Background: a robot joint turns on one row of crossed rollers, and this ring is the half that turns with the arm. Datum: its arm-side face; heights run toward the motor.

- Rollers: 48, 5.5 × 5.4 mm, on an 85 mm circle at height 7.5. The inner ring is 84 mm across, and the rollers go in through a plugged hole in it.
- Arm side: a flexible gear's rim bolts on, with a 91.96 mm pilot, 1 mm high. Beyond the pilot, a rubber bead 91.7 mm across must be clamped to 1.6 mm.
- Twelve M4 bolts pass right through on a 102 mm circle, the first at 15°. Four M3 screws on 100 mm, the first at 0°, reach 4.7 mm in.
- Motor side: an 84 × 94 × 5 mm shaft seal.
- Outside: the arm's 110 mm H7 bore. The motor flange seats at height 30.2.
- Loads: 232 Nm tilting with 3,900 N across. The gear's torque goes from its rim straight into the arm.
- 10,000 a year.

One ring has to be raceway, seal housing and bolted flange. I forge it in 100Cr6, turn and drill it, induction harden only the raceway, and grind what fits. The rest stays soft enough to tap.

The ring is 18.7 mm long. Its 90° V groove has a relief at the point for the wheel, and 2.2 mm of steel remains between that relief and the bolt holes. The bore is 86 mm, 1 mm clear of the inner ring all round.

On the motor side a 94 mm bore takes the shaft seal, sunk 0.8 mm. The floor under it steps down 0.5 mm inside 90 mm, so the seal's inner part stands free. On the arm side a 92 mm recess is 2.6 mm deep: 1 mm for the pilot and 1.6 mm for the bead.

Twelve 4.5 mm holes go through. The four M3 holes are blind, with 5.6 mm of thread. All sixteen lie outside both seals, so they don't open a path for grease.

The model, in FreeCAD:

```python
"""Outer ring.

z = 0 is the arm-side face of the gear's rim, so this ring's own arm-side face, the datum, is at z = 3.3.
+z, the front, is toward the motor.
"""

import math
import FreeCAD as App
import Part
from FreeCAD import Vector

RIM_T = 3.3
BEARING_FRONT = 22
EDGE = 0.5  # chamfer of the outer edges
LEAD = 0.3  # lead-in of pilots and seats
HOLE_EDGE, OUTER_HOLE_EDGE = 0.25, 0.4
OUTER_D, OUTER_PCD, OUTER_HOLES = 110, 102, 12
BOLT_HOLE = 4.5
DRILL_POINT = 140
SCREWS = 4
SCREW_D = 3
SCREW_PITCH = 0.5
REAR_PCD = 100
SCREW_THREAD, SCREW_DRILLED = 5.6, 7
ROLLER_D = 5.5
ROLLER_PCD = 85
ROLLER_Z = 10.8
RING_GAP = 1  # between the rings' shoulders
RELIEF_W, RELIEF_DEPTH = 1.2, 0.2  # grinding relief under the point of each V
V_DEPTH = ROLLER_D / math.sqrt(2)  # from the pitch circle to the point of a V
OUTER_BORE = ROLLER_PCD + RING_GAP
SEAL_BORE, SEAL_SUNK, SEAL_LEAD = 94, 0.8, 0.7
SEAL_W, SEAL_STEP_D, SEAL_STEP = 5, 90, 0.5
SEAL_FLOOR = BEARING_FRONT - SEAL_SUNK - SEAL_W
INNER_SEAL_ROOM = 1.6
FLEX_PILOT_D = 92
FLEX_PILOT_L = 1
DIAPHRAGM_FRONT = RIM_T + FLEX_PILOT_L
INNER_SEAL_FLOOR = DIAPHRAGM_FRONT + INNER_SEAL_ROOM


def circle_points(pcd, count, start=0.0):
    """Centres of holes spaced evenly on a circle."""
    angles = [math.radians(start + k * 360 / count) for k in range(count)]
    return [(pcd / 2 * math.cos(a), pcd / 2 * math.sin(a)) for a in angles]


OUTER_BOLTS = circle_points(OUTER_PCD, OUTER_HOLES, 180 / OUTER_HOLES)
REAR_SCREWS = circle_points(REAR_PCD, SCREWS)


def half_section(points):
    """Half section of a ring from its corners (radius, z)."""
    corners = [Vector(x, 0, z) for x, z in points]
    return Part.Face(Part.makePolygon(corners + corners[:1]))


def raceway(side, stock=0.0):
    """Corners of a 90 degree V groove and its relief, front to rear. side: 1 in the outer ring, -1 in the inner."""
    pitch, depth = ROLLER_PCD / 2, V_DEPTH - stock * math.sqrt(2)
    mouth = RING_GAP / 2
    half = [(mouth, depth - mouth), (depth - RELIEF_W / 2, RELIEF_W / 2), (V_DEPTH + RELIEF_DEPTH, RELIEF_W / 2)]
    return [(pitch + side * r, ROLLER_Z + z) for r, z in half] + [(pitch + side * r, ROLLER_Z - z) for r, z in half[::-1]]


def turned(points):
    """A round body about z from the corners (radius, z) of its half section."""
    return half_section(points).revolve(Vector(0, 0, 0), Vector(0, 0, 1), 360)


def tapped_hole(d, pitch, thread, drilled):
    """The room of a blind tapped hole that goes down from z = 0."""
    core = (d - pitch) / 2
    point = core / math.tan(math.radians(DRILL_POINT / 2))
    return turned([(0, 0), (d / 2 + HOLE_EDGE, 0), (d / 2, -HOLE_EDGE), (d / 2, -thread), (core, -thread), (core, -drilled), (0, -drilled - point)])


r, seal, pilot = OUTER_D / 2, SEAL_BORE / 2, FLEX_PILOT_D / 2
ring = turned([
    (pilot + LEAD, RIM_T), (r - EDGE, RIM_T), (r, RIM_T + EDGE), (r, BEARING_FRONT - EDGE), (r - EDGE, BEARING_FRONT),
    (seal + EDGE, BEARING_FRONT), (seal, BEARING_FRONT - SEAL_LEAD), (seal, SEAL_FLOOR),
    (SEAL_STEP_D / 2, SEAL_FLOOR), (SEAL_STEP_D / 2, SEAL_FLOOR - SEAL_STEP), (OUTER_BORE / 2, SEAL_FLOOR - SEAL_STEP),
    *raceway(1),
    (OUTER_BORE / 2, INNER_SEAL_FLOOR), (pilot, INNER_SEAL_FLOOR), (pilot, RIM_T + LEAD)])

bolt_hole = turned([
    (0, 0), (BOLT_HOLE / 2, 0), (BOLT_HOLE / 2, BEARING_FRONT - OUTER_HOLE_EDGE),
    (BOLT_HOLE / 2 + OUTER_HOLE_EDGE, BEARING_FRONT), (0, BEARING_FRONT)])
screw_hole = tapped_hole(SCREW_D, SCREW_PITCH, SCREW_THREAD, SCREW_DRILLED).rotated(Vector(0, 0, 0), Vector(1, 0, 0), 180)

holes = [bolt_hole.translated(Vector(x, y, 0)) for x, y in OUTER_BOLTS]
holes += [screw_hole.translated(Vector(x, y, RIM_T)) for x, y in REAR_SCREWS]

result = ring.cut(holes)
Part.show(result)
```
